The datum is the shelf's top, on the centre line, at the mouth.

- The lining of a robot's lower goods compartment: at least 20 litres, 10 kg, wiped daily.
- It stands on a flat steel shelf and must give goods a level floor.
- Room: 158 to each side (172 to the left in the first 10 mm), 277 high at the mouth, 342.5 deep (350 in the middle, up to 150 high).
- Two door arms, 10 thick, pass through the right wall at heights 98 and 247, up to 42 behind the mouth. They swing out forwards. Under the lower one, 34 behind the mouth, a screw head 8.5 across and 5 high swings with it through the wall.
- A 6 mm lock bolt enters from the left, 28 behind the mouth and 162 up.
- A foam pad, 8 × 16 × 5, meets the shut door. It sits 163 left and 227 up, 8 ahead of the mouth, and faces forward, turned 17 degrees outward.
- The shelf has four M4 nuts pressed in from below, 100 to each side, 51 and 291 behind the mouth. Once the liner is in, tools reach them best from straight above, through 12 mm holes in the next shelf.
- A loose tray, 17 high, lies on the liner's floor over the screw heads. It catches spills and lifts out to be washed.
- 2,000 a year.

A deep box with rounded corners, made 2,000 times a year, suits moulding in ABS with 3 mm walls. It is 315 wide, 275 high and 342 deep, and holds about 27 litres.

The mould needs draft on every wall, here 0.7 degrees. If the box stood square, its floor would slope, so I tilt it by the same angle. The floor lies level and the roof takes the whole slope.

The slots for the door arms are open at the mouth, so the arms swing out freely and the mould needs no side core for them. A small flange at the left of the mouth carries the foam pad's angled seat.

Four 4.5 mm holes in the floor hold the liner to the shelf. Above each is a 9 mm hole in the roof, which passes the screw and a long driver. These and the 9 mm hole for the bolt lie across the pull, so they are drilled after moulding.

The model, in FreeCAD:

```python
"""Lower liner."""

import FreeCAD as App
import Part
from FreeCAD import Vector
from math import cos, radians, sin, tan

WALL = 3
CLEAR = {3: 3.4, 3.5: 4.2, 4: 4.5, 5: 5.5, 6: 6.6}  # clearance holes by screw size
THICK = 3
SHELF_Z = 365
MID_TOP = 662
SHELF_TOP = SHELF_Z + THICK
LINER_W, LINER_L, LINER_R, LINER_DRAFT, LINER_Y = 315, 342, 18, 0.7, -166
LINERS = {"lower": (SHELF_TOP, 275), "upper": (MID_TOP, 235)}  # floor, height
LINER_SCREWS, LINER_ACCESS_D = {"lower": (200, 240), "upper": (240, 240)}, 9
DRIVE_Z = {"lower": 455, "upper": 705}  # levels from which each door's arms, bolt and foam pad are measured
NECK_T = 10
NECK_ZS = (6, 155)
BOLT_Y = -138
BOLT_Z = 75
BOLT_D = 6
SEAL, SEAL_AT, SEAL_TURN = (8, 16, 5), (-163.3, -173.8, 140), 17
X, Y, Z = Vector(1, 0, 0), Vector(0, 1, 0), Vector(0, 0, 1)
SIDES = (1, -1)  # right, left


def corners(width, depth, about=(0, 0)):
    return [(about[0] + i * width / 2, about[1] + j * depth / 2) for j in (-1, 1) for i in SIDES]


LINER_SPOTS = {level: corners(*pitch, (0, LINER_Y + LINER_L / 2)) for level, pitch in LINER_SCREWS.items()}


def prism(points, way, taper=0):
    """A convex polygon drawn along a vector, narrowing by the taper angle."""
    inset = way.Length * tan(radians(taper))
    end = []
    for i, point in enumerate(points):
        u = (point - points[i - 1]).normalize()
        v = (points[(i + 1) % len(points)] - point).normalize()
        end.append(point + way + (v - u) * (inset / u.cross(v).Length))
    return Part.makeLoft([Part.makePolygon(p + p[:1]) for p in (points, end)], True, True)


def rectangle(x, y, z, width, height):
    """Corners of an upright rectangle about a centre."""
    return [Vector(x + i * width / 2, y, z + j * height / 2) for i, j in ((-1, -1), (1, -1), (1, 1), (-1, 1))]


def section(y, inset, height):
    """The liner's rounded outline at a depth y."""
    narrower = y * tan(radians(LINER_DRAFT))
    r = LINER_R - narrower - inset
    x = LINER_W / 2 - narrower - inset - r
    low, high = inset + r, height - 2 * narrower - inset - r
    arcs = []
    for cx, cz, start in ((x, high, 0), (-x, high, 90), (-x, low, 180), (x, low, 270)):
        angles = [radians(start + turn) for turn in (0, 45, 90)]
        arcs.append([Vector(cx + r * cos(a), y, cz + r * sin(a)) for a in angles])
    edges = []
    for i, arc in enumerate(arcs):
        edges.append(Part.Arc(*arc).toShape())
        edges.append(Part.LineSegment(arc[2], arcs[(i + 1) % 4][0]).toShape())
    return Part.Wire(edges)


LINER_LEAN = App.Rotation(X, LINER_DRAFT)  # a liner is drawn along its mould's pull, and stands with its floor level


def liner(level):
    floor, height = LINERS[level]
    z0 = DRIVE_Z[level] - floor
    edge, middle, half = SEAL_AT[0] - 6, z0 + SEAL_AT[2], SEAL[1] / 2 + 3
    outer, inner = [
        Part.makeLoft([section(y, inset, height) for y in (-inset, LINER_L - inset)], True, True)
        for inset in (0, WALL)
    ]

    # the flange that carries the seal's cored pad
    outline = [(edge, middle - half), (0, middle - half - 14), (0, middle + half + 14), (edge, middle + half)]
    flange = prism([Vector(x, 0, z) for x, z in outline], Y * -WALL, 2)
    body = outer.fuse(flange).cut(inner)

    pad = prism(rectangle(SEAL_AT[0], 0, middle, SEAL[0] + 0.3, SEAL[1] + 1), Y * (-2 * SEAL[2]), 1.5)
    seat = Part.makeBox(40, 20, 40, Vector(-20, -20, -20))
    seat.Placement = App.Placement(Vector(SEAL_AT[0], SEAL_AT[1] - LINER_Y, middle), App.Rotation(Z, -SEAL_TURN))
    core = prism(rectangle(SEAL_AT[0], WALL, middle, SEAL[0] - 3.5, SEAL[1] - 3), Y * -(WALL + 5), 1.5)
    body = body.fuse(pad.cut(seat)).cut(core)

    for z in NECK_ZS:  # slots for the door arms
        mid = z0 + z + NECK_T / 2
        outline = [(-10, mid - 14), (48, mid - 11), (48, mid + 7), (-10, mid + 10)]
        points = [Vector(LINER_W / 2 - 10, y, z) for y, z in outline]
        slot = Part.Face(Part.makePolygon(points + points[:1])).extrude(X * (LINER_W / 2 + 10))
        slot = slot.makeFillet(4, [e for e in slot.Edges if e.BoundBox.XLength > 1])
        body = body.cut(slot)

    body = body.rotated(Vector(0, 0, 0), X, LINER_DRAFT)
    sprue = Part.makeCone(4, 4 + WALL * tan(radians(30)), WALL, Vector(0, LINER_L, height / 2), -Y)  # pad for the sprue
    return body.fuse(sprue).removeSplitter()


def liner_holes(level):
    """Drilled after moulding, from outside: (place, direction, diameter)."""
    bolt = Vector(-LINER_W / 2, BOLT_Y - LINER_Y, DRIVE_Z[level] + BOLT_Z - LINERS[level][0])
    rows = [(Vector(x, y - LINER_Y, 0), Z, CLEAR[4]) for x, y in LINER_SPOTS[level]] + [(bolt, X, BOLT_D + 3)]
    rows += [(Vector(x, y - LINER_Y, LINERS[level][1] - 2 * (y - LINER_Y) * tan(radians(LINER_DRAFT))), -Z, LINER_ACCESS_D) for x, y in LINER_SPOTS[level]]  # pass screw and driver
    return [(LINER_LEAN.multVec(at), LINER_LEAN.multVec(way), d) for at, way, d in rows]


level = "lower"

holes = [Part.makeCylinder(d / 2, WALL + 3, at - way, way) for at, way, d in liner_holes(level)]

result = liner(level).cut(holes).removeSplitter()
Part.show(result)
```
